Between the black hub cap and the tyre of a robot's wheel, the customer wants a bright ring. It must stay on for good, and no screw may show. Eight a robot, 480 a year.

Datum: the cap's inner face, z outward along the axle.

- Cap: aluminium, 90.08 mm diameter, from z = 0 to 3.5. It is fitted to the wheel after the ring is on it.
- Behind the cap is the wheel's web, at z = −3 on a radius of 43 mm and at −4 from 48 mm outward.
- The tyre begins at 101 mm diameter; its side wall reaches z = 4.
- The wheel turns at up to 116 rpm and may brush along walls.
- Indoors, wiped with household cleaners.

The ring is pressed on the cap from behind. Its bore is 90 mm, so the fit is 0.08 mm tight. Even if the cap didn't give at all, the hoop stress would be 0.08 / 90 × 69,000 = 61 MPa, far below the 275 MPa at which 6061-T6 yields.

A press fit alone could creep off after knocks. So a lip of 86 mm inside diameter and 2 mm thickness reaches behind the cap. Once the cap is screwed on, the ring can't move outward, even if the fit loosens. The lip's back at z = −2 stays 1 mm clear of the web.

Outside it is 100 mm across, with 0.5 mm to the tyre, and its face at z = 4 is level with the tyre's side wall, so that it doesn't meet a wall first. It is turned from tube, the face cut in the same chucking as the bore so that it runs true, then polished. All edges but the lip's front one have 0.5 mm chamfers.

The part in OpenSCAD (millimetres):

```openscad
// Trim ring. Here z = 0 is the wheel's middle; the cap's inner face, the brief's datum, is at z = 41.

$fn = 192;

LEAD_IN = 0.5;
WHEEL_W = 90;
RING_D = 100;
HUB_CAP_D = 90;
HUB_CAP_BACK = 41;

RING_LIP = HUB_CAP_D / 2 - 2;
RING_BACK = HUB_CAP_BACK - 2;  // the lip lies behind the cap, so that the ring can't come off
TRIM_RING = [
    [RING_LIP, RING_BACK, LEAD_IN],
    [RING_D / 2, RING_BACK, LEAD_IN],
    [RING_D / 2, WHEEL_W / 2, LEAD_IN],
    [HUB_CAP_D / 2, WHEEL_W / 2, LEAD_IN],
    [HUB_CAP_D / 2, HUB_CAP_BACK],
    [RING_LIP, HUB_CAP_BACK]
];

function corner(p) = [p[0], p[1]];

// The point at a distance from one corner towards another.
function towards(from, to, distance) = from + (to - from) * distance / norm(to - from);

// An outline of [radius, z] corners; a third number chamfers that corner.
function broken(outline) = let (n = len(outline)) [
    for (i = [0 : n - 1])
        let (
            p = outline[i],
            before = corner(outline[(i + n - 1) % n]),
            after = corner(outline[(i + 1) % n])
        )
        each len(p) == 3
            ? [towards(corner(p), before, p[2]), towards(corner(p), after, p[2])]
            : [p]
];

module turned(outline) {
    rotate_extrude()
        polygon(broken(outline));
}

turned(TRIM_RING);
```
